A rough-vacuum pipe comes down to the inlet of a vane pump and needs a flange on its end. The pump has a standard KF25 port, facing up. Its mate is Ø40 with a recess of 26.2 × 2.5 and a 15° back, and the clamp reaches 7 mm behind the sealing face.

The pipe is stainless, 25.4 mm outside with a 1.2 wall. It is cut to suit your part, but its bend begins 65 mm above the sealing face. The pump shakes, and the joint is opened for service. Inside is anything from air to 0.1 Pa. Build 100 a year.

The flange has to be welded to a stainless pipe, so it is 304 too, turned from bar in one piece with its neck.

The bore is 23 mm, the same as the pipe's, so there is no step to slow the gas or hold dirt. The neck is 28 mm outside. The pipe butts against it and leaves a ledge 1.3 mm wide all round, on which the weld lies; a neck of the pipe's own size would leave only the thin 1.2 mm edge to catch.

The stub is 23 mm long. That puts the weld about 16 mm beyond the clamp, so the jaws close on clean metal and the heat stays away from the sealing face. It also leaves 42 mm of straight pipe before the bend. The rim and recess follow the KF25 standard. After welding, pipe and stub are pickled together.

The part in OpenSCAD (millimetres):

```openscad
// KF25 stub, drawn upside down: on the pump its face looks down, and its neck rises to the pipe.

$fn = 96;

// ISO 2861 flange, KF25
outside = 40;
recess = 26.2;
neck = 28;
KF_RIM = 3;
KF_RECESS = 2.5;
KF_TAPER = 15;
BORE_25 = 23;
STUB_L = 23;

// Revolves the profile (diameter, z) about z.
module turned(points) {
    rotate_extrude()
        polygon([for (p = points) [p[0] / 2, p[1]]]);
}

// A KF flange with its face at z = 0, on a neck that runs down to -length.
module kf_flange(outside, recess, neck, inside, length) {
    root = KF_RIM + (outside - neck) / 2 * tan(KF_TAPER);
    turned([
        [inside, -length], [neck, -length], [neck, -root], [outside, -KF_RIM],
        [outside, 0], [recess, 0], [recess, -KF_RECESS], [inside, -KF_RECESS]
    ]);
}

kf_flange(outside, recess, neck, BORE_25, STUB_L);
```
